- Closes the open end of a heating element's tube and keeps its live conductor away from the earthed metal.
- Tube: 8.5 mm outside, 7.5 mm bore. Its powder filling may stop up to 10 mm below the mouth.
- Conductor: 2.5 mm round, on the tube's axis, at 208 V.
- A bare live splice, 5 mm across, stands on the outer end and takes pushes from the lead.
- A heat-shrink sleeve is then pushed over splice, bead and tube, and shrinks tight.
- Cemented and sealed in place, in air at about 100 °C.
- 400 needed a year.

An insulator this small, with straight sides, suits pressing and firing, and steatite holds off 208 V easily at 100 °C.

The nose is 7.2 mm across and 6 long, which leaves 0.15 mm all round for cement in the tube. Its tip has a 0.4 mm chamfer to find the mouth. The bore of 2.7 mm slips over the conductor.

The head is as wide as the tube, 8.5 mm, so the sleeve passes from one to the other without a step. It is 3 mm high and rests on the tube's end, so a push on the splice goes into the tube and not into the cement. Its outer edge is rounded to 1 mm, because the sleeve shrinks onto that edge and a sharp one would cut it. From splice to tube the path over the surface is 4.3 mm.

The model, in OpenSCAD:

```openscad
// End bead.

$fn = 96;

SHEATH_D = 8.5;
BEAD_NOSE_D = 7.2;
BEAD_NOSE_L = 6;
BEAD_HEAD_H = 3;
BEAD_BORE = 2.7;
BEAD_NOSE_BREAK = 0.4;
BEAD_HEAD_R = 1;  // the splice's sleeve is pushed over the head and shrinks on its edge

module bead() {
    rotate_extrude()
        polygon(concat(
            [
                [BEAD_BORE / 2, -BEAD_NOSE_L],
                [BEAD_NOSE_D / 2 - BEAD_NOSE_BREAK, -BEAD_NOSE_L],
                [BEAD_NOSE_D / 2, -BEAD_NOSE_L + BEAD_NOSE_BREAK],
                [BEAD_NOSE_D / 2, 0],
                [SHEATH_D / 2, 0]
            ],
            [for (i = [0 : $fn / 4])
                let (a = i * 360 / $fn)
                [SHEATH_D / 2 - BEAD_HEAD_R + BEAD_HEAD_R * cos(a),
                 BEAD_HEAD_H - BEAD_HEAD_R + BEAD_HEAD_R * sin(a)]],
            [[BEAD_BORE / 2, BEAD_HEAD_H]]
        ));
}

bead();
```
